Design the outlet piece of a drone's spray head, 30 a year. It takes pesticide from an anti-drip valve to two nozzles at up to 4 bar.

Datum is the centre of the valve's front face; y runs back into the valve. The face is 32 mm across, with M3 threads at x = ±11.5 and a recess for a flat gasket, 15 mm outside and 10 inside. Behind it is a 10 mm bore. An 8 mm ball sits there, centred at y = 28.3, and must be stopped after moving 2 mm forwards. Its spring, 7 mm outside and 6 inside, needs a seat at y = 7. Liquid passes round both.

One nozzle points straight down, the other forwards and down at 45 degrees. Their holders have M10 studs, 26 mm rims and 18 mm gaskets, and are often unscrewed. With gasket and tip a holder stands out 28 mm. The ground is 97 mm below the valve's axis.

A curved passage, two angled ports and a spring seat in one piece suit powder printing at 30 a year. PA12 is smoothed to close its pores, then sealed with epoxy paint.

A 4 mm flange takes the two screws. Behind it a 9.3 mm spigot seats the spring at y = 7. Its two flats and a 3 mm cross hole let the liquid through. A 5 mm pin runs on inside the spring to y = 22.3 and stops the ball after 2 mm.

Ahead, a 16 mm neck with a 5 mm bore bends by 45 degrees on a 72 mm radius. The port faces are 51 mm apart, so the holders clear each other, and the lower tip stays over 40 mm above ground.

Printed threads would wear, so each 20 mm boss has a 12 mm hole for a steel M10 insert. At 4 bar its 4 mm wall sees 0.6 MPa.

The model, in CadQuery:

```python
"""Swan neck. Its flange meets the valve body at y = 0; the spigot seats the spring, and the pin stops the ball."""

import math
import cadquery as cq

M3_CLEAR = 3.4
VALVE_D = 32
VALVE_BORE, VALVE_DEPTH, THROAT, BALL_D, BALL_LIFT = 10, 30, 3, 8, 2
FLANGE_X = 11.5
DRILL_HALF_ANGLE = math.radians(59)
BALL_Y = VALVE_DEPTH + VALVE_BORE / 2 / math.tan(DRILL_HALF_ANGLE) - BALL_D / 2 / math.sin(DRILL_HALF_ANGLE)
SPRING_D = 7
SPRING_WIRE = 0.5
SPIGOT_L = 7
NECK_D, NECK_BORE, NECK_STRAIGHT, NECK_R, NECK_ANGLE, FLANGE_T = 16, 5, 20, 72, 45, 4
BRANCH_Y, BRANCH_L, BOSS_D, BOSS_L, BOSS_OUT = 23, 25.5, 20, 17.5, 4.5
PORT_INSERT = (12, 12.7)
PORT_DEPTH = 15


def polar(r, angle):
    return r * math.cos(math.radians(angle)), r * math.sin(math.radians(angle))


def nozzle_ports():
    """The faces of the swan neck's two ports, z pointing out."""
    y, z = polar(NECK_R, 90 + NECK_ANGLE)
    out_y, out_z = polar(1, 180 + NECK_ANGLE)
    bend_end = cq.Plane((0, y - NECK_STRAIGHT, z - NECK_R), (1, 0, 0), (0, out_y, out_z))
    return [
        cq.Workplane(cq.Plane((0, -BRANCH_Y, -BRANCH_L), (1, 0, 0), (0, 0, -1))),
        cq.Workplane(bend_end).workplane(offset=BOSS_OUT),
    ]


bend_y, bend_z = polar(NECK_R, 90 + NECK_ANGLE)
front = (bend_y - NECK_STRAIGHT, bend_z - NECK_R)
way = (
    cq.Workplane("YZ")
    .moveTo(0, 0)
    .lineTo(-NECK_STRAIGHT, 0)
    .tangentArcPoint(front, relative=False)
    .wire()
)

neck = cq.Workplane("XZ").circle(NECK_D / 2).sweep(way)
neck = neck.union(cq.Workplane("XZ").circle(VALVE_D / 2).extrude(FLANGE_T))
neck = neck.union(cq.Workplane("XY").center(0, -BRANCH_Y).circle(NECK_D / 2 - 1).extrude(-BRANCH_L))
for port in nozzle_ports():
    neck = neck.union(port.circle(BOSS_D / 2).extrude(-BOSS_L))

spigot = (
    cq.Workplane("XZ")
    .circle(VALVE_BORE / 2 - 0.35)
    .extrude(-SPIGOT_L)
    .intersect(cq.Workplane("XY").box(VALVE_BORE, 2 * SPIGOT_L, SPRING_D))  # the liquid passes along the flats
)
pin = cq.Workplane("XZ").circle(SPRING_D / 2 - 2 * SPRING_WIRE).extrude(BALL_D / 2 + BALL_LIFT - BALL_Y)
neck = neck.union(spigot).union(pin)

neck = neck.cut(cq.Workplane("XZ").circle(NECK_BORE / 2).sweep(way))
neck = neck.cut(cq.Workplane("XZ").circle(NECK_BORE / 2 - 0.5).extrude(-SPIGOT_L / 2))
neck = neck.cut(
    cq.Workplane("XY").center(0, SPIGOT_L / 2).circle(THROAT / 2).extrude(VALVE_BORE / 2, both=True)
)
neck = neck.cut(cq.Workplane("XY").center(0, -BRANCH_Y).circle(NECK_BORE / 2 - 0.5).extrude(-BRANCH_L))
for port in nozzle_ports():
    neck = neck.cut(port.circle(PORT_INSERT[0] / 2).extrude(-PORT_DEPTH))
neck = neck.cut(
    cq.Workplane("XZ")
    .pushPoints([(-FLANGE_X, 0), (FLANGE_X, 0)])
    .circle(M3_CLEAR / 2)
    .extrude(FLANGE_T)
)

result = neck
```
